Each card bay of an air shroud needs a place for printed service instructions, which change from customer to customer. The print takes 65 × 35 mm.

It goes on the bay's floor, a 2 mm plastic moulding that may be recessed. There is flat room of 95 × 60 mm. A graphics card lies only 0.75 mm above the floor and is pushed sideways over it, so nothing may stand proud or curl up. Air at 2 to 3 m/s blows along the floor, at up to 65 °C. Plastics must be V-0. With three bays to a shroud, we need 150,000 a year.

Instructions that change can't be moulded into the floor, so they go on a film of their own. Black polycarbonate film, 0.5 mm thick with an adhesive back, takes print and can be had in V-0.

The card passes 0.75 mm above the floor. A film laid on top would leave only 0.25 mm, so it goes into a recess as deep as itself and ends flush. 

At 73 × 39 mm there is a margin of 4 mm at the ends of the print and 2 mm along its sides. The 3 mm corners are less easily lifted by the air or a card's edge. It is a plain outline for a steel-rule die, the same in every bay, so only the printing differs.

The model, in OpenSCAD:

```openscad
// Floor patch.

$fn = 96;

FILM = 0.5;
FLOOR_PATCH = [73, 39];
RADIUS = 3;

linear_extrude(FILM)
    offset(r = RADIUS)
        offset(delta = -RADIUS)
            square(FLOOR_PATCH, center = true);
```
